Job: to guard the turning joint in a robot's upper arm against twigs and fingers. The guard turns with the lower half of the arm. Datum: the joint's output face, on the arm's axis; z toward the elbow.

- A block, 80 mm wide in x and 10 mm thick, stands on that face. M4 threads in its edges at (40, −14, 5) and (−40, 14, 5) mm.
- Actuator: 80 mm across, from z = −70 to −5, with a 52 mm output from there to 0. Its socket reaches 47.5 mm from the axis between z = −68.5 and −59. The guard turns 95 degrees each way past it.
- Plates beside the block reach y = ±45, their screw heads ±50. They run on to the elbow and widen, from 80 mm in x at z = 0 to 89 mm at z = 52.
- At full bend the edge of the forearm's guard comes to x = −58, z = 56.
- 40 a year, used outdoors.

The guard is an open-ended tube with eight sides, slipped along the arm and held by two screws. Printed in PA12 powder, it can swell in the middle and carry its own posts, with no tool. Walls are 3 mm, and it is painted.

Its length is set at both ends. It starts at z = −58, 1 mm past the fixed socket, which would otherwise pass little more than 1 mm inside its flats as the arm turns. It ends at z = 52, more than 5 mm short of the forearm's guard at full bend.

In x it is 104 to 108 mm wide. In y it grows to 118 mm, because the side plates' screw heads stand out there; about 5 mm remains over them. Around the actuator the gap is at least 9 mm, but 4 mm at the posts and at the shoulder end's ring.

The elbow end is 108 by 116 mm, which leaves 2 mm between the plates' corners and the sloping walls. At 106 by 112 mm only 0.1 mm would be left, and the print can be 0.3 mm out, so the guard might jam before it is home.

An inward ring at the shoulder end, 5 mm thick and of 88 mm bore, keeps fingers out: it leaves 4 mm round the actuator. Without it the gap in the corners would be 20 mm, and the turning guard could press a finger against the socket with 1080 N (the actuator's peak of 54 N m at 50 mm).

The socket, 10 mm wide, stands out further than the ring's bore. So the ring has a notch 12 mm wide toward -x, where the socket lies while the arm isn't turned, and the guard is slipped on in that position. Then the arm is turned 90 degrees, and a square M6 nut, 10 mm wide and 5 mm thick, goes into the notch from the shoulder end, held by an M6 x 8 screw through the wall. At most 2 mm stays open beside it. The nut must come out again before the guard does.

Two posts reach in to the block's edges. The screws lie diagonally, one to a side, which steadies the sleeve against rocking, and their heads sit in wells.

CAD program (CadQuery, mm):

```python
"""Arm sleeve. Over the yaw actuator and the block below it, whose origin it shares."""

import cadquery as cq

CLEAR = {3: 3.4, 4: 4.5, 5: 5.5, 6: 6.6, 8: 9.0, 10: 11.0}
WALL = 3  # printed shells
BLOCK_T = 10
GUARD_SCREWS = (-14, 14)
BLOCK_W = 80
END, RING_BORE, RING_T, NOTCH_W = -58, 88, 5, 12  # the shoulder end and its ring; a square M6 nut fills the notch once the guard is home


def mirrored(corners):
    """A symmetric outline from the corners of its +x half."""
    return [*corners, *((-x, y) for x, y in reversed(corners) if x)]


def end_ring():
    """Keeps fingers out of the shoulder end; its notch toward -x lets the actuator's socket by. The guard's walls bound it outside."""
    slab = cq.Workplane("XY", origin=(0, 0, END - 1)).rect(120, 120).extrude(RING_T + 1)
    below = (0, 0, END - 2)
    bore = cq.Workplane("XY", origin=below).circle(RING_BORE / 2).extrude(RING_T + 3)
    notch = cq.Workplane("XY", origin=below).center(-35, 0).rect(70, NOTCH_W).extrude(RING_T + 3)
    return slab.cut(bore).cut(notch)


def sleeve(levels, sunk=0):
    """An eight-sided solid along z, through levels (z, half width, half height), its sides sunk by that much."""
    sections = []
    for z, x, y in levels:
        x, y, c = x - sunk, y - sunk, 15 - 0.6 * sunk
        corners = mirrored([(x - c, -y), (x, c - y), (x, y - c), (x - c, y)])
        section = cq.Sketch().polygon([*corners, corners[0]]).vertices().fillet(8).reset()
        sections.append(section.moved(cq.Location(cq.Vector(0, 0, z))))
    return cq.Workplane("XY").placeSketch(*sections).loft(ruled=True)


levels = [(END, 52, 52), (-15, 53, 58), (25, 54, 59), (52, 54, 58)]
seats = [
    (side, cq.Workplane("YZ", origin=(side * BLOCK_W / 2, y, BLOCK_T / 2)))
    for side, y in zip((1, -1), GUARD_SCREWS)
]

# A printed shell, with a post down to each seat and a well in it for an M4 screw
room = sleeve(levels, WALL).cut(end_ring())
for side, seat in seats:
    room = room.cut(seat.circle(8).extrude(side * 160))

guard = sleeve(levels).cut(room)
for side, seat in seats:
    well = seat.workplane(offset=side * WALL).circle(10 / 2).extrude(side * (160 - WALL))
    hole = seat.circle(CLEAR[4] / 2).extrude(side * WALL)
    guard = guard.cut(well).cut(hole)

# for the screw of the nut in the notch
guard = guard.cut(cq.Workplane("YZ", origin=(-54, 0, END + 6)).circle(CLEAR[6] / 2).extrude(6))

result = guard
```
